Between a robot's elbow housing and its turning forearm sits a fixed piece that carries the forearm's reducer and encloses its gears in grease. Datum: the housing's flat front face, on the forearm axis; x runs forward. That face offers at least Ø140.

The reducer has a Ø74 spigot and a Ø90 flange, 20 mm thick, which must seat at x = 30. It is held by twelve M3 screws on an 83 mm circle. A Ø35 pinion turns 43 mm above the axis, and its shaft ends at x = 15. The forearm starts at x = 61. From x = 55 it carries a ring of Ø100 with a tab out to a radius of 60 mm. The tab must be stopped at the bottom, against 95 N m. On the right, seen from behind, a lug that reaches 71 mm from the axis bears the forearm's zero mark, a 3 mm groove at the height of the axis; the fixed piece needs its mate.

The bearing passes on a tilting moment of 180 N m. Keep it light. IP54, 400 a year.

It has to be light, rigid and closed round the gears, so it is a thick A356 ring, sand-cast and milled. It is 60 mm long and tapers from Ø140 to Ø132, which leaves 1 mm to the forearm.

The spigot's register and the reducer's seat are cut from the front. From behind, a Ø39 pocket clears the pinion by 2 mm.

A recess of Ø123 in the front lets the tab swing, with 0.5 mm behind the ring. A pressed Ø8 pin stands in it at a radius of 55 mm and takes 95 / 0.055 = 1.7 kN.

Six M6 screws hold the neck to the housing. Their heads lie 2.5 mm under the recess floor, clear of the ring. They are spaced unevenly, with a gap at the top for the pinion. Two dowels fix the position. An M8 and an M6 port let grease in and out.

The model, in CadQuery:

```python
"""Neck. The origin lies on the forearm axis, 130 mm behind the housing's front face: x = 130 here is the brief's x = 0."""

import math
import cadquery as cq

LEAD_IN, DRILL_POINT, JIG_DRILL_POINT = 0.5, 140, 118
TAP_DRILL = {3: 2.5, 4: 3.3, 5: 4.2, 6: 5, 8: 6.8, 10: 8.5, 16: 14.5, 20: 18.5, 25: 23.5}
CLEARANCE = {3: 3.4, 4: 4.5, 5: 5.5, 6: 6.6, 8: 9, 10: 11}
COUNTERBORE = {3: 6, 4: 8, 5: 10, 6: 11, 8: 15, 10: 18}
SLIP = 0.02
MARK_WIDTH = 3


def polar(radius, angle):
    return radius * math.cos(math.radians(angle)), radius * math.sin(math.radians(angle))


def ring(count, circle, start=0.0):
    return [polar(circle / 2, start + k * 360 / count) for k in range(count)]


NECK_X = 130
NECK_END, NECK_R, NECK_RECESS, NECK_RECESS_X = 190, (70, 66), 123, 184.5
ZERO_LUG, ZERO_LUG_Y, NECK_PAD, NECK_PAD_AT = (15, 16), -71, (38, 22), (171, -42)
ROLL_SEAT_X = 160
ROLL_STOP_R, ROLL_STOP_PIN, ROLL_STOP_OUT = 55, (8, 20), 5.5
ROLL_MOTOR_Z = 43
PINION_ROOM = 39
ROLL_CASE_D = 74
NECK_SCREWS = [polar(55, a) for a in (48, 132, 195, 245, 295, 345)]
NECK_SCREW_X = NECK_X + 46  # the heads bear here
NECK_DOWELS = [polar(56, 10), polar(56, 220)]
DOWEL = (6, 14)
ROLL_CASE_SCREWS = ring(12, 83, 15)
NECK_PORT_X = 149


def rise(width, height, at, length, draft):
    """A boss with rounded corners that rises towards -y, narrowing by the draft."""
    profile = cq.Sketch().rect(width, height).vertices().fillet(3)
    return cq.Workplane("XZ", origin=at).placeSketch(profile).extrude(length, taper=draft)


def drilled(face, d, depth, spots=((0, 0),), thread=0, tap=0, point=DRILL_POINT):
    """Drilled holes, from the face downward."""
    r, over = (thread or d) / 2, 1.5
    core = [(r, -tap), (d / 2, -tap)] if thread else []
    tip = -depth - d / 2 / math.tan(math.radians(point / 2))
    tool = (
        cq.Workplane("XZ")
        .polyline([(0, over), (r, over), *core, (d / 2, -depth), (0, tip)])
        .close()
        .revolve(360, (0, 0, 0), (0, 1, 0))
        .val()
    )
    return face.pushPoints(list(spots)).eachpoint(lambda loc: tool.moved(loc), True)


# casting
slope = (NECK_R[0] - NECK_R[1]) / (NECK_END - NECK_X)
neck = (
    cq.Workplane("XY")
    .polyline([(NECK_X, 0), (NECK_X, NECK_R[0]), (NECK_END + 2, NECK_R[1] - slope * 2), (NECK_END + 2, 0)])
    .close()
    .revolve(360, (0, 0, 0), (1, 0, 0))
)
lug_at = (NECK_END - ZERO_LUG[0] / 2 + 1, -58, 0)
neck = neck.union(rise(ZERO_LUG[0] + 3, ZERO_LUG[1], lug_at, -58 - ZERO_LUG_Y, 3))
neck = neck.union(rise(*NECK_PAD, (NECK_PAD_AT[0], -36, NECK_PAD_AT[1]), 27, 2))

# front face
neck = neck.cut(cq.Workplane("YZ", origin=(NECK_END, 0, 0)).rect(170, 170).extrude(12))

# reducer register, reducer face and stop track
register_r = (ROLL_CASE_D + SLIP) / 2
neck = neck.cut(
    cq.Workplane("XY")
    .polyline([
        (NECK_X - 1, 0),
        (NECK_X - 1, register_r),
        (ROLL_SEAT_X - LEAD_IN, register_r),
        (ROLL_SEAT_X, register_r + LEAD_IN),
        (ROLL_SEAT_X, 92 / 2),
        (NECK_RECESS_X, 92 / 2),
        (NECK_RECESS_X, NECK_RECESS / 2),
        (NECK_END + 1, NECK_RECESS / 2),
        (NECK_END + 1, 0),
    ])
    .close()
    .revolve(360, (0, 0, 0), (1, 0, 0))
)

# pinion pocket
neck = neck.cut(cq.Workplane("YZ", origin=(NECK_X, 0, ROLL_MOTOR_Z)).circle(PINION_ROOM / 2).extrude(17.5))

# neck dowels
back = cq.Workplane("ZY", origin=(NECK_X, 0, 0))
neck = neck.cut(drilled(back, DOWEL[0] + SLIP, DOWEL[1] / 2 + 1.5, [(z, y) for y, z in NECK_DOWELS]))

# neck screws
neck = (
    neck.copyWorkplane(cq.Workplane("YZ", origin=(NECK_RECESS_X, 0, 0)))
    .pushPoints(NECK_SCREWS)
    .cboreHole(CLEARANCE[6], COUNTERBORE[6], NECK_RECESS_X - NECK_SCREW_X)
)

# roll case screws
seat = cq.Workplane("YZ", origin=(ROLL_SEAT_X, 0, 0))
neck = neck.cut(drilled(seat, TAP_DRILL[3], 7, ROLL_CASE_SCREWS, thread=3, tap=6))

# stop pin
stop = cq.Workplane("YZ", origin=(NECK_RECESS_X, 0, -ROLL_STOP_R))
neck = neck.cut(drilled(stop, ROLL_STOP_PIN[0] - SLIP, ROLL_STOP_PIN[1] - ROLL_STOP_OUT + 1))

# zero mark
neck = neck.cut(
    cq.Workplane("XZ", origin=(NECK_END - ZERO_LUG[0] / 2 + 2, ZERO_LUG_Y + 2, 0))
    .slot2D(ZERO_LUG[0] + 2, MARK_WIDTH)
    .extrude(3)
)

# grease ports
plug = cq.Workplane("YX", origin=(NECK_PORT_X, 0, -NECK_R[0]))
drain = cq.Workplane("ZX", origin=(NECK_PORT_X, NECK_R[0] + 0.5, 0))
neck = neck.cut(drilled(plug, TAP_DRILL[8], 35, thread=8, tap=13, point=JIG_DRILL_POINT))
neck = neck.cut(drilled(drain, TAP_DRILL[6], 35, thread=6, tap=11, point=JIG_DRILL_POINT))

result = neck
```
